Each jaw of the bag gripper has seven tines that reach under the bag, and this bar ties their lower halves together and to two swing arms. Datum: the bar's middle, y along it.

The tines are 20 mm thick and stand at 95 mm pitch, from y = −285 to 285. Each offers a level shelf under the bar with an upward M6 thread, and an upright face behind it. The swing arms, at y = ±178, bear on the opposite side, 20 mm from that face, and their M6 screws come in horizontally from outside. With the lift accelerating, a tine carries 55 N. The gripper hangs at the end of a long arm, so every gram counts. The hall is dusty. We use 240 bars a year.

The 20 mm between tines and swing arms fixes the width, so stock square bar fits without milling. Aluminium 6061 keeps it light, about 0.65 kg, and it's sawn to 620 mm. That leaves 25 mm beyond the last tine's screw.

Seven vertical 6.6 mm holes let screws pass down into the tines. Two horizontal M6 threads at ±178 mm take the swing arms' screws; the threads are in the bar because the tine side isn't reachable. The nearest tine hole is 12 mm away along the bar, which leaves 5.7 mm of metal between the crossing holes.

The ends overhang the swing arms. Two tines there give 55 × (107 + 12) = 6.5 N m. Even the section weakened by a 6.6 mm hole, 893 mm³, stays below 8 MPa.

CAD program (CadQuery, mm):

```python
"""Lower bar."""

import cadquery as cq

CLEAR = {3: 3.4, 4: 4.5, 5: 5.5, 6: 6.6, 8: 9, 10: 11, 12: 13.5, 16: 17.5}
SWING_Y = 178
BAR = 20
BAR_L = 620
TINE_YS = range(-285, 286, 95)

result = (
    cq.Workplane("XY")
    .box(BAR, BAR_L, BAR)
    .faces(">X")
    .workplane(origin=(0, 0, 0))
    .pushPoints([(-SWING_Y, 0), (SWING_Y, 0)])
    .hole(6)
    .faces(">Z")
    .workplane(origin=(0, 0, 0))
    .pushPoints([(0, y) for y in TINE_YS])
    .hole(CLEAR[6])
)
```
